- Closes the battery bay in the bottom of a portable stereo. Users open it without tools.
- Datum: middle of the bay (x), its front wall at the bay's ceiling (y, rearward), the lid's outer face (z, into the set); mm.
- Opening: 146.8 wide, running past the partition toward the back of the set.
- Front wall: drafted, so that it stands at y -0.9 at the lid. It has two slots, 16.6 wide, 2.3 high and 4 deep, at x = ±20, z 0 to 2.3.
- Partition behind the cells: 2.5 thick, centred at y 136.2, with its lower edge at z 2.1. It has a window 22 wide, from z 20.4 to 25.5. A finger can reach the space behind it.
- Eight D cells: four columns at x = ±17.6 and ±52.8, 34.2 in diameter, axes at z 19.1. They weigh 1.12 kg and rest on the lid; with jerks, 22 N.
- Opened perhaps monthly; 100,000 a year.

ABS suits a lid with a snap that must flex many times. It is a 2 mm plate, 146 mm wide, injection moulded.

Two tabs hook into the front slots, and the lid then swings up at the back. There a single arm, 20 mm wide and about 2 thick, rises behind the partition, and its barb enters the window. The barb overlaps the edge by 1 mm. Over 18.5 mm of arm that is a strain of 1.5 x 2 x 1 / 18.5² = 0.9%, which ABS stands repeatedly. A low rib on the other side of the partition takes the arm's push, so the lid can't slide out of its slots.

Ribs run between the columns, and four cross ribs are hollowed to the cells. They stiffen the plate under the 22 N and keep the cells from rolling.

The arm's end is flared so that a fingertip can pull it back. Finger room there is small, which is the price of one plain snap.

The flared end overhangs the plate, so the mould needs a slide from the rear. The barb's underside is shaped by a core that comes up through the hole in the plate. If the arm's front face rose from y 138, it would lean 0.15 mm the wrong way for that core. So its foot and the hole's edge lie at y 138.35, which gives 0.6° of draft.

The model, in FreeCAD:

```python
"""Battery lid, in the set's coordinates: the brief's datum lies at y 80, z 5.5."""

import FreeCAD as App
import Part
from FreeCAD import Vector
from math import radians, tan

SIDES = (1, -1)

BAY, BAY_END = (72, 80, 55), 214.6
CELL_D = 34.2
CELL_Z = 24.6
COLUMN = 35.2
CRADLES = (100, 130, 162, 192)
HATCH_Z, HATCH_TABS, BARB_Y, BARB_Z = 5.5, (-20, 20), BAY_END + 3.4, 26
ARM_Y = BARB_Y + 0.35  # the arm's foot and the hole's edge: 0.6° of draft for the core under the barb


def outline(centres, r, z):
    """A closed wire of equal arcs about the centres, counterclockwise from -90°, joined by lines."""
    turn = 360 / len(centres)
    arcs = [
        Part.makeCircle(r, Vector(x, y, z), Vector(0, 0, 1), i * turn - 90, (i + 1) * turn - 90)
        for i, (x, y) in enumerate(centres)
    ]
    edges = []
    for arc, following in zip(arcs, arcs[1:] + arcs[:1]):
        start = arc.valueAt(arc.LastParameter)
        end = following.valueAt(following.FirstParameter)
        edges += [arc, Part.makeLine(start, end)]
    return Part.Wire(edges)


def plate(x0, x1, y0, y1, r, draft=1):
    """A drafted plate with round corners, full size at the outer face."""
    centres = [(x1 - r, y0 + r), (x1 - r, y1 - r), (x0 + r, y1 - r), (x0 + r, y0 + r)]
    inset = (top - HATCH_Z) * tan(radians(draft))
    return Part.makeLoft([outline(centres, r, HATCH_Z), outline(centres, r - inset, top)], True, True)


def rib(x, y, length, width, tip, root, angle=0, draft=0.6):
    """A round-ended rib centred on x, y, of the given width at its tip and wider at its root."""
    foot = width + 2 * (tip - root) * tan(radians(draft))
    centres = [(x + length / 2, y), (x - length / 2, y)]
    solid = Part.makeLoft([outline(centres, foot / 2, root), outline(centres, width / 2, tip)], True, True)
    return solid.rotated(Vector(x, y, 0), Vector(0, 0, 1), angle)


def cradles(tip, root):
    """Ribs across the battery bay, hollowed for the cells."""
    cells = [
        Part.makeCylinder(
            (CELL_D + 0.4) / 2, BAY_END - BAY[1], Vector((k - 1.5) * COLUMN, BAY[1], CELL_Z), Vector(0, 1, 0)
        )
        for k in range(4)
    ]
    return [rib(0, y, 140, 1.2, tip, root).cut(cells) for y in CRADLES]


def battery_barb():
    """A fingertip pulls its flared end back."""
    y, z = BARB_Y, BARB_Z
    points = [(ARM_Y, HATCH_Z), (ARM_Y + 2.1, HATCH_Z), (y + 1.9, z + 4), (y + 7, z + 11), (y + 5.6, z + 12), (y + 0.25, z + 4.6), (y - 1.55, z + 0.6), (y - 1.55, z), (y + 0.15, z)]
    profile = Part.makePolygon([Vector(-10, *p) for p in points + points[:1]])
    return Part.Face(profile).extrude(Vector(20, 0, 0))


front, top = BAY[1] - 0.5, HATCH_Z + 2
middle, length = (front + BAY_END) / 2, BAY_END - front - 24

lid = plate(-73, 73, front, BAY_END + 9, 2)
parts = []
for x in HATCH_TABS:
    parts.append(plate(x - 8, x + 8, front - 4, front + 2, 1))
for k in (-1, 0, 1):
    parts.append(rib(k * COLUMN, middle, length, 1.4, top + 9, top - 1, angle=90))
for s in SIDES:
    parts.append(rib(s * 70, middle, length, 1.4, top + 6, top - 1, angle=90))
parts.append(rib(0, BAY_END - 0.3, 120, 1.2, top + 3, top - 1))  # bears on the partition against the barb's push
parts.append(battery_barb())
parts += cradles(CELL_Z - 11, top - 0.5)
for part in parts:
    lid = lid.fuse(part)
lid = lid.cut(
    Part.makeBox(21, ARM_Y - BAY_END - 1, top - HATCH_Z, Vector(-21 / 2, BAY_END + 1, HATCH_Z))
)

result = lid.removeSplitter()
Part.show(result)
```
